Three openings of 610 × 350 mm in the 3 mm steel deck of a firefighting robot need a removable cover, 120 a year in all. Round each opening stand ten M6 threaded spacers, 3 mm proud of the deck, on a rectangle of 636 × 376 mm: four along each long side and three along each short one, evenly spaced. They pass through the middle of a foam frame, 656 × 396 mm outside and 20 mm wide, 4.5 mm thick when free. Water falls on the cover and a person may step on it with 1,000 N. One of the openings lies in the floor of a recess, where a swinging duct passes close above, so nothing there may stand more than 15 mm above that floor.

The cover has to press foam evenly, keep water out and bear a foot. A flat plate does this with no folds, so it is laser-cut from 3 mm mild steel and painted.

It measures 660 × 400 mm, which covers the foam with 2 mm to spare all round and leaves 12 mm from the screw lines to the edge. The ten holes are 6.6 mm for M6. The plate comes down on the spacers, so the foam stops at 3 mm, squeezed by a third, however hard the screws are turned.

Under 1,000 N in the middle it sags about 0.17 × 1,000 × 376² / (210,000 × 3³) = 4 mm, which is acceptable for a cover. Spacer, plate and a low button head add up to about 9 mm, inside the 15 mm allowed. The corners have a 12 mm radius.

The part in build123d (millimetres):

```python
"""Service hatch."""

import math
from build123d import *

DECK_T = 3
SERVICE_HATCH = (660, 400)
COVER_EDGE = 12
CLEARANCE = {4: 4.5, 5: 5.5, 6: 6.6, 8: 9, 10: 11, 12: 13.5, 16: 17.5, 20: 22}


def holes(d, points):
    """Round holes in the open sketch."""
    with Locations(*points):
        Circle(d / 2, mode=Mode.SUBTRACT)


def cover_screws(size):
    """Round the edge of a cover, 220 apart at most."""
    lines = [[span * (k / count - 0.5) for k in range(count + 1)] for span in (s - 2 * COVER_EDGE for s in size) for count in [math.ceil(span / 220)]]
    return [(x, y) for x in lines[0] for y in lines[1] if x in (lines[0][0], lines[0][-1]) or y in (lines[1][0], lines[1][-1])]


size = SERVICE_HATCH

with BuildPart() as part:
    with BuildSketch():
        RectangleRounded(*size, 12)
        holes(CLEARANCE[6], cover_screws(size))
    extrude(amount=DECK_T)

result = part.part
```
